In a syringe pump a pusher slides on two rods, driven by a screw. This part holds the far ends of all three above the steel deck. Take y from the syringe's axis, z from the deck and x from the face toward the pusher.

- Rods: 6 mm ground shafts at y ±17.5, z 16. They enter 6 mm and must stop there.
- Screw: it turns in a bush 8 mm outside and 4 mm long, at y 32, z 16. Its 4 mm journal ends 6 mm behind the face.
- The rods push sideways with up to about 90 N together. The screw's thrust is taken elsewhere.
- A knob 16 mm across passes overhead, centred at y 0, z 31.5.
- The deck, 1.2 mm thick, ends 13 mm behind the face and can be reached from below.
- Rods and screw must stay parallel, or the pusher binds.
- Yearly need: 3,000.

Position matters here more than strength: 90 N is little, but the three bores must agree with those at the other end. I mould the block in PA6-GF30, which is stiff and stands oil and wiping, and ream the bores in a jig, because moulded holes shrink unevenly.

It is 9 mm thick, 75 mm long and 23 mm high, which leaves 0.5 mm under the passing knob. The rod seats are blind and reamed to 5.97 mm, so a 6 mm rod presses in and bottoms on its chamfer at 6 mm. The bush's bore goes right through at 8 mm, and the bush is pressed in from the pusher's side before the block goes on the rods.

A solid block would sink and warp, so I core it from below, where the deck hides it, leaving walls of 2.5 mm and, on each side of the middle pocket, a rib of 1.5 mm. The pockets under rods and bush stop at z 10. Two 3.6 mm holes take tapping screws from under the deck; a third only thins the solid end beyond the bush.

The model, in build123d:

```python
"""End plate. x = 0 at its back; the face toward the pusher is at x = 9."""

from math import radians, tan
from build123d import *

ROD_Y = 17.5
ROD_Z = 16
SCREW_Y = 32
ROD_SEAT = 5.97
DRAFT = 1
BEARING_D = 8
END_T = 9
END_Y = (-31, 44)
END_H = 23
END_SEAT = 6.1
END_SCREWS = (-26, 24.2)
PILOT_D = 3.6
UP = (Align.CENTER, Align.CENTER, Align.MIN)


def span(u0, u1, v0, v1, radius=0, mode=Mode.ADD):
    """A rectangle between its edges."""
    with Locations(((u0 + u1) / 2, (v0 + v1) / 2)):
        RectangleRounded(abs(u1 - u0), abs(v1 - v0), radius, mode=mode) if radius else Rectangle(abs(u1 - u0), abs(v1 - v0), mode=mode)


def turned(*profile):
    """A body of revolution about Z from (radius, z) corners."""
    with BuildPart() as body:
        with BuildSketch(Plane.XZ):
            Polygon(*profile, align=None)
        revolve(axis=Axis.Z)
    return body.part


def cored(d, depth):
    """A hole with draft, d at its mouth: upward from its place, or downward if the depth is negative."""
    Cone(d / 2, d / 2 - abs(depth) * tan(radians(DRAFT / 2)), abs(depth), rotation=(180 * (depth < 0), 0, 0), align=UP, mode=Mode.SUBTRACT)


r = ROD_SEAT / 2  # the rods' chamfers bottom where the reamer stops
seat = turned((0, 0), (r, 0), (r, 0.5 - END_SEAT), (r - 0.08, 0.5 - END_SEAT), (r - 0.08, -END_SEAT), (0, -END_SEAT - 0.6 * r))
with BuildPart() as plate:
    with BuildSketch():
        span(0, END_T, *END_Y, 1.5)
    extrude(amount=END_H, taper=DRAFT / 2)
    fillet(plate.edges().group_by(Axis.Z)[-1], 1)
    low = ROD_Z - BEARING_D / 2 - 2
    for y0, y1, depth in ((-22, -13.5, low), (-12, 12, END_H - 2.5), (13.5, 20, low), (28.5, 35.5, low)):  # cored from below
        with BuildSketch():
            span(2.5, END_T - 2.5, y0, y1, 1)
        extrude(amount=depth, taper=DRAFT / 2, mode=Mode.SUBTRACT)
    with Locations(*[(END_T / 2, y) for y in (*END_SCREWS, END_Y[1] - END_T / 2)]):  # two for screws, one against sink
        cored(PILOT_D, END_H - 3)
    with Locations(Plane.YZ.offset(END_T)):
        with Locations((-ROD_Y, ROD_Z), (ROD_Y, ROD_Z)):
            add(seat, mode=Mode.SUBTRACT)
        with Locations((SCREW_Y, ROD_Z)):
            Hole(BEARING_D / 2)

result = plate.part
```
